Design the piece by which a round wall clock hangs on a single screw. Coordinates are from the clock's centre, y up.

- Wall screw: 4 mm shank, 8 mm head. The clock is lifted over the head, then drops and stays put.
- The piece fixes to the flat back of the clock's rim, a ring from radius 258.3 to 267.5 mm, with two M2.5 countersunk screws (90°) at x = ±12, y = 262.
- Inside the ring there is at least 25 mm of free depth for the screw's head, down to y = 200.
- Two pads 2 mm thick sit low on the same ring; the clock should hang parallel to the wall, with nothing scratching it.
- Load: 155 N downward, four times the clock's weight.
- Dry rooms; 20,000 a year.

The job is a keyhole in a flat plate, stamped from DC01 steel and blackened. The plate is 2 mm thick to match the pads, and the screw heads sink flush so that its back lies flat on the wall.

A bar 35 mm wide spans the two screws, and a rounded tongue hangs below it into the open ring. The 9.5 mm entry passes the 8 mm head. The 4.6 mm slot then takes the shank, and the clock drops 7.8 mm, so its weight keeps the screw in the narrow end. At rest the screw is at y = 253.3 and its head reaches y = 257.3, 1 mm short of the rim.

Above the slot 11.5 mm of steel remains. Taken as a beam over the 24 mm between screws, 155 N gives 930 N mm and 21 MPa. The bar's corners stay inside the 267.5 mm outline.

The part in CadQuery (millimetres):

```python
"""Hanger."""

import cadquery as cq

HANGER_T, HANGER_R, HANGER_BAR = 2, 10.5, (17.5, 257, 266.8)  # it lies against the wall; bar: half width, lower and upper edge
KEYHOLE_Y, KEYHOLE_D, KEYHOLE_TOP, KEYHOLE_W = 245.5, 9.5, 253, 4.6  # for a 4 mm wall screw
HANGER_SCREWS = [(-12, 262), (12, 262)]
HANGER_CLEAR = 3
HANGER_SINK = 5.6

half, low, high = HANGER_BAR
hanger = (
    cq.Workplane("XY")
    .moveTo(-HANGER_R, KEYHOLE_Y)
    .threePointArc((0, KEYHOLE_Y - HANGER_R), (HANGER_R, KEYHOLE_Y))
    .lineTo(HANGER_R, low)
    .lineTo(half, low)
    .lineTo(half, high)
    .lineTo(-half, high)
    .lineTo(-half, low)
    .lineTo(-HANGER_R, low)
    .close()
    .extrude(HANGER_T)
    .edges("|Z")
    .filter(lambda e: e.Center().y > low - 1)
    .fillet(2)
)

keyhole = (
    cq.Workplane("XY")
    .center(0, KEYHOLE_Y)
    .circle(KEYHOLE_D / 2)
    .extrude(HANGER_T)
    .center(0, (KEYHOLE_TOP - KEYHOLE_Y) / 2)
    .slot2D(KEYHOLE_TOP - KEYHOLE_Y + KEYHOLE_W, KEYHOLE_W, 90)
    .extrude(HANGER_T)
)

result = (
    hanger.cut(keyhole)
    .faces(">Z")
    .workplane(origin=(0, 0, HANGER_T))
    .pushPoints(HANGER_SCREWS)
    .cskHole(HANGER_CLEAR, HANGER_SINK, 90)
)
```
